We need the screw closure for a 1.5 mL polypropylene sample tube. It has to seal on the tube with no third piece, because the whole product may cost only 3 cents at 10 million a year.

The tube's neck, measured down from its rim: external thread 11 x 2 mm, round, 0.55 deep, one right-hand start, first full ridge at 0.55. The rim is flat from 9.1 to 9.9 diameter. The bore is 8.9 at the rim, 8.5 at 2.8, then nearly straight, held to 0.03. A flange faces upwards at 6.0.

Gloved fingers turn it with up to 200 N mm, in under two turns. Inside it sees 2.5 bar at 100 °C for minutes, and it is stored at -80 °C. Tubes stand 13.5 mm apart, and there is 6 mm of height above the rim. Users write a 4 mm number on top.

With no gasket allowed, the cap seals twice by its own shape. A lip 8.7 mm across plugs the 8.5 mm bore and bears at its free edge, because the flare clears its root. A bead 0.15 mm high lands on the rim; the thread presses it even when cold has loosened the lip. It stops the cap with 0.35 mm left above the flange.

High-density polyethylene suits the cold and lets the lip give. The cap is injection moulded on a core that unscrews, so the lip's outside is straight, without an undercut. The lower ends of the ribs key the cap against turning meanwhile.

The thread starts 2.1 mm above the skirt's edge, which gives 1.5 turns; the plain length below it guides the neck. Forty-eight ribs, 13.2 mm across, give grip. The roof thickens from 1.0 to 1.8 mm in the middle, so 2.5 bar makes only about 2 MPa under the gate dimple. Round the dimple a flat ring 4.5 mm wide takes the writing.

CAD program (FreeCAD, mm):

```python
"""Cap. Heights run up from the skirt's lower edge, which lies 5.65 below the tube's rim when closed.

TUBE_H, CAP_Z and NECK_RIDGE_Z run up from the tube's tip instead.
"""

import math

import FreeCAD as App
import Part
from FreeCAD import Vector

DRAFT = math.tan(math.radians(0.5))  # skirt's outside
STEEP_DRAFT = math.tan(math.radians(1))  # ribs
EDGE_R = 0.15
TUBE_H = 44.0
BORE_D = 8.5  # where the lip seals; bore and lip are gauged in every cavity to 0.03 each way
MOUTH_D = 8.9
PITCH = 2.0
THREAD_D, THREAD_DEPTH = 11.0, 0.55  # leaves 0.7 of neck wall under the root at the seal
THREAD_PLAY = 0.1  # a side
CLOSING_TURNS, RUN_IN_TURNS = 1.25, 0.25
CAP_D, CAP_H, SKIRT_D, TOP_R = 13.2, 6.8, 12.6, 0.3
SKIRT_CHAMFER = 0.2
DIMPLE_D, DIMPLE_H = 2.9, 0.3
RIB_Z, RIB_SLOPE_H = 0.7, 0.6
RIB_KEY_H = 1.0  # the ribs' lower ends key the cap in its mould while the core unscrews
RIB_ROOT_W, RIB_CREST_W, RIB_SUNK = 0.7, 0.12, 0.1
RIB_STEP, RIBS_IN_GROUP = 6, 24
RIB_GROUPS = 2  # smooth panels lie between them
ROOF_T, ROOF_R = 1.0, 0.3
PAD_D, PAD_T, PAD_R = 5.0, 1.8, 1.0  # the roof's thick middle bears 3 x the pressure of a boiled sample
LIP_H, LIP_ROOT_T, LIP_END_T = 3.2, 0.7, 0.6  # as thin as HDPE fills; it bears at its free edge, where it gives
LIP_LEAD_H, LIP_LEAD_W, LIP_R = 0.2, 0.05, 0.1
LIP_PRESS = 0.2  # over the bore's diameter
SEAL_H, SEAL_ROOT_W, SEAL_CREST_W = 0.15, 0.4, 0.1
RIM_D = THREAD_D - 2 * THREAD_DEPTH
PARTING_Z = RIB_Z + RIB_KEY_H
ROOF_Z = CAP_H - ROOF_T
PAD_Z = CAP_H - PAD_T
CAP_Z = TUBE_H + SEAL_H - ROOF_Z  # the bead seats on the rim before the skirt reaches the flange
LIP_D = BORE_D + LIP_PRESS
LIP_END_D = LIP_D - 2 * (LIP_LEAD_W + LIP_END_T)  # inside
LIP_END_Z = ROOF_Z - LIP_H
SEAL_D = (MOUTH_D + RIM_D) / 2
TURNS = CLOSING_TURNS + RUN_IN_TURNS
NECK_RIDGE_Z = TUBE_H - THREAD_DEPTH  # the bearing flank of the neck's ridge starts here and runs down to the flange
CAP_RIDGE_Z = NECK_RIDGE_Z - TURNS * PITCH - CAP_Z  # the cap's starts here, so that they part after TURNS

ORIGIN, AXIS = Vector(0, 0, 0), Vector(0, 0, 1)


def polygon(points):
    """The flat face with these corners."""
    return Part.Face(Part.makePolygon(points + points[:1]))


def turned(points):
    """The solid that a profile of (radius, height) points sweeps round the Z axis."""
    return polygon([Vector(r, 0, z) for r, z in points]).revolve(ORIGIN, AXIS, 360)


def rings(part, d):
    """The part's circular edges of this diameter, lowest first."""
    circles = [e for e in part.Edges if isinstance(e.Curve, Part.Circle)]
    return sorted([e for e in circles if math.isclose(2 * e.Curve.Radius, d, abs_tol=1e-6)],
                  key=lambda e: e.CenterOfMass.z)


def grip_rib():
    """One V rib on +X. It leans in both ways from the parting, and its top slopes into the cap's edge."""
    root, crest = SKIRT_D / 2 - RIB_SUNK, CAP_D / 2
    section = polygon([Vector(root, -RIB_ROOT_W / 2, PARTING_Z), Vector(crest, -RIB_CREST_W / 2, PARTING_Z),
                       Vector(crest, RIB_CREST_W / 2, PARTING_Z), Vector(root, RIB_ROOT_W / 2, PARTING_Z)])
    upper_h = CAP_H - PARTING_Z
    upper = section.extrude(Vector(-STEEP_DRAFT * upper_h, 0, upper_h))
    lower = section.extrude(Vector(-STEEP_DRAFT * RIB_KEY_H, 0, -RIB_KEY_H))
    slope = polygon([Vector(crest, -RIB_ROOT_W, CAP_H - RIB_SLOPE_H), Vector(crest, -RIB_ROOT_W, CAP_H),
                     Vector(SKIRT_D / 2 - TOP_R, -RIB_ROOT_W, CAP_H)])
    return upper.fuse(lower).cut(slope.extrude(Vector(0, 2 * RIB_ROOT_W, 0)))


rib = grip_rib()

# Roof and skirt, drafted both ways from the parting; below its thread the skirt is a plain guide for the neck
top = (SKIRT_D / 2 - (CAP_H - PARTING_Z) * DRAFT, CAP_H)
foot = (SKIRT_D / 2 - PARTING_Z * DRAFT, 0)
pad, channel = (PAD_D / 2, PAD_Z), (THREAD_D / 2, ROOF_Z)
guide = THREAD_D / 2 + THREAD_PLAY
cap = turned([(0, PAD_Z), pad, (LIP_D / 2 - LIP_ROOT_T, ROOF_Z), channel, (THREAD_D / 2, CAP_RIDGE_Z),
              (guide, SKIRT_CHAMFER), (guide + SKIRT_CHAMFER, 0), foot, (SKIRT_D / 2, PARTING_Z), top, (0, CAP_H)])
cap = cap.makeFillet(TOP_R, rings(cap, 2 * top[0]))
cap = cap.makeFillet(EDGE_R, rings(cap, 2 * foot[0]))
cap = cap.makeFillet(PAD_R, rings(cap, PAD_D))
cap = cap.makeFillet(ROOF_R, rings(cap, THREAD_D)[-1:])

# Lip: its sealing face is straight, so it has no undercut and shrinks clear of the turning core
lip = turned([(LIP_D / 2 - LIP_ROOT_T, ROOF_Z), (LIP_END_D / 2, LIP_END_Z), (LIP_D / 2 - LIP_LEAD_W, LIP_END_Z),
              (LIP_D / 2, LIP_END_Z + LIP_LEAD_H), (LIP_D / 2, ROOF_Z)])
cap = cap.fuse(lip).removeSplitter()
cap = cap.makeFillet(ROOF_R, rings(cap, LIP_D - 2 * LIP_ROOT_T))
cap = cap.makeFillet(LIP_R, rings(cap, LIP_D)[-1:])

# Sealing bead over the middle of the rim
bead = turned([(SEAL_D / 2 + SEAL_ROOT_W / 2, ROOF_Z), (SEAL_D / 2 - SEAL_ROOT_W / 2, ROOF_Z),
               (SEAL_D / 2 - SEAL_CREST_W / 2, ROOF_Z - SEAL_H), (SEAL_D / 2 + SEAL_CREST_W / 2, ROOF_Z - SEAL_H)])
cap = cap.fuse(bead).removeSplitter()

# Grip ribs
cap = cap.rotated(ORIGIN, AXIS, RIB_STEP / 2)  # the skirt's seam goes under a rib, where it splits no face
span = (RIBS_IN_GROUP - 1) * RIB_STEP
ribs = []
for group in range(RIB_GROUPS):
    start = group * 360 / RIB_GROUPS - span / 2
    for i in range(RIBS_IN_GROUP):
        ribs.append(rib.rotated(ORIGIN, AXIS, start + i * RIB_STEP))
cap = cap.multiFuse(ribs).removeSplitter()

# Dimple for the gate; the matt top round it is left smooth
dimple_r = ((DIMPLE_D / 2) ** 2 + DIMPLE_H ** 2) / (2 * DIMPLE_H)
cap = cap.cut(Part.makeSphere(dimple_r, Vector(0, 0, CAP_H - DIMPLE_H + dimple_r)))

result = cap
Part.show(result)
```
